- A loose carbon tube joins the two wings of a drone. This part closes the outer end of its sleeve in each wing, so that the tube cannot wander out of the other wing.
- Tube: 36 mm outside, 33 mm inside, 864 mm long.
- Sleeve: 38 mm outside, 36.2 mm inside. It ends flush with the outboard face of a plywood rib, in a 38.2 mm hole.
- The rib faces of the two wings are 865 mm apart.
- Room outboard of the rib: 3 mm deep and 44 mm across, in foam.
- Push: up to 100 N when a wing is slid on by hand. The tube fits closely and must not trap air.
- Never reached again once the wing is closed.
- 40 a year.

A flat disc glued over the end of the sleeve is enough. It is laser-cut from 2 mm birch plywood, the same kind of wood as the rib it is bonded to.

The disc is 42 mm across. It covers the whole 33 to 36 mm ring of the tube's end and laps the rib by 1.9 mm all round. That lap is π / 4 × (42² − 38.2²) = 239 mm², so a 100 N push loads the glue with 0.4 MPa even if the sleeve's own rim takes none. The disc still fits the space in the foam.

With one disc on each rib, the 864 mm tube has 1 mm of end float in all, so both wings keep their full engagement.

An 8 mm hole in the middle lets air out as the tube slides in. Without it the close fit would work as a piston and push the wing back. The hole is far smaller than the tube's bore, so it takes nothing from the bearing ring.

The part in CadQuery (millimetres):

```python
"""Joiner stop."""

import cadquery as cq

THIN_PLY = 2
SLEEVE_D = 38

stop = (
    cq.Workplane("XY")
    .circle((SLEEVE_D + 4) / 2)
    .circle(8 / 2)  # lets the air out as the joiner slides in
    .extrude(THIN_PLY)
)

result = stop
```
